A driverless truck has a low deck round its front and both flanks. It carries the contact bumper and two safety scanners, whose beams must stay level.

Datum: the truck's centreline and the middle fixing screws, forward positive.
- The body's flanks are at ±400. Its front is at 381, with corners of 160 mm radius.
- Two supports take M12 countersunk screws, 450 out, at −130, 0 and 130.
- A steel rim is welded round the outside: its inner face is 539 out and 568 forward, with corners of 272 mm radius. Both flanks end at −257.
- Scanner stands: centred 410 out and 433 forward, turned 45° outward, on two M6 screws 64 mm apart across that direction. Each cable drops 66 mm behind the stand's centre through a 22 mm hole.
- A person may step on the front edge: 1 kN. The scanners may tilt by 5 mm per metre.
- 300 a year.

The deck is one flat U of plate, so I laser-cut it from mild steel in one piece. No joint can then put the two scanners out of level.

Tilt sets the thickness. The flanks are 137 mm wide and hold the front like two cantilevers, about 440 mm long. At 20 mm thick, 500 N on each sinks it by 0.7 mm, a tilt of about 2.5 mm per metre, and twice that, which is just the limit, if one flank takes the whole step. The welded rim adds some stiffness. At 10 mm thick, 500 N on each would already tilt it by 20. Stress is low either way, so S235 will do.

The inner edge follows the body with 2 mm to spare at the flanks and 6 at the front, so the deck slides on from ahead. The outer edge fits inside the rim.

Six countersunk holes keep the M12 heads flush. The scanner stands' M6 holes are tapped in the plate, so they need no nuts from below, and two 22 mm holes pass the cables.

The model, in build123d:

```python
"""Bumper deck. Its top is z = 0. Forward is -x, and the middle fixing screws lie at x = -415."""

from build123d import *

SIDES = (-1, 1)
CLEAR = {3: 3.4, 4: 4.5, 5: 5.5, 6: 6.6, 8: 9, 10: 11, 12: 13.5, 16: 17.5}  # ISO 273, medium
BODY_Y = 400
SKIRT_R = 160
BUMPER_X, BUMPER_Y, BUMPER_R, BUMPER_REAR = -1011, 567, 300, -158
BUMPER_Z, BUMPER_T = 85, 20
EDGE_T = 15
EDGE_RAIL_T = 7
RIM_T = 6
RIM_IN = EDGE_T + EDGE_RAIL_T + RIM_T
OUTRIGGER, OUTRIGGER_X = (340, 100, 20), -415
OUTRIGGER_Y, OUTRIGGER_SCREWS = BODY_Y + OUTRIGGER[1] / 2, (-130, 0, 130)
SCANNER_X, SCANNER_Y, SCANNER_TURN = -848, 410, 45
STAND_SCREWS = [(0, s * 32) for s in SIDES]
SCAN_LEAD_X = -66


def outline(*corners):
    """A sketch through (x, y) corners; a third number rounds that corner."""
    with BuildSketch() as sketch:
        turn = sum(a[0] * b[1] - b[0] * a[1] for a, b in zip(corners, corners[1:] + corners[:1]))
        Polygon(*[c[:2] for c in corners[::1 if turn > 0 else -1]], align=None)
        for x, y, radius in (c for c in corners if len(c) == 3):
            fillet(sketch.vertices().sort_by_distance((x, y, 0))[0], radius)
    return sketch.sketch


def both_sides(*corners):
    """An outline that is symmetric about the x axis, from the corners of its +y half."""
    return outline(*corners, *[(c[0], -c[1], *c[2:]) for c in corners[::-1]])


def pad(sketch, z, plane=Plane.XY, mode=Mode.ADD):
    extrude(plane.offset(z[0]) * sketch, z[1] - z[0], dir=plane.z_dir, mode=mode)


def boss(d, z, points=((0, 0),), plane=Plane.XY, mode=Mode.ADD):
    with Locations(*[plane.location * Pos(x, y, sum(z) / 2) for x, y in points]):
        Cylinder(d / 2, abs(z[1] - z[0]), mode=mode)


def holes(d, z, points=((0, 0),), plane=Plane.XY):
    boss(d, z, points, plane, Mode.SUBTRACT)


def sunk_holes(d, depth, points, plane):
    """For ISO 10642 screws."""
    with Locations(*[plane.location * Pos(x, y) for x, y in points]):
        CounterSinkHole(CLEAR[d] / 2, 1.12 * d, depth, 90)


def on(place, points, z=0):
    return [place * Pos(x, y, z) for x, y in points]


SCANNERS = [Pos(SCANNER_X, s * SCANNER_Y, BUMPER_Z) * Rot(0, 0, 180 - s * SCANNER_TURN) for s in SIDES]

through = (-BUMPER_T, 0)
plan = lambda points: [(p.position.X, p.position.Y) for at in SCANNERS for p in on(at, points)]
with BuildPart() as deck:
    pad(both_sides((-802, BODY_Y + 2, SKIRT_R), (BUMPER_REAR, BODY_Y + 2), (BUMPER_REAR, BUMPER_Y - RIM_IN),
                   (BUMPER_X + RIM_IN, BUMPER_Y - RIM_IN, BUMPER_R - RIM_IN)), through)
    sunk_holes(12, BUMPER_T, [(OUTRIGGER_X + x, s * OUTRIGGER_Y) for s in SIDES for x in OUTRIGGER_SCREWS], Plane.XY)
    holes(6, through, plan(STAND_SCREWS))
    holes(22, through, plan([(SCAN_LEAD_X, 0)]))

result = deck.part
```
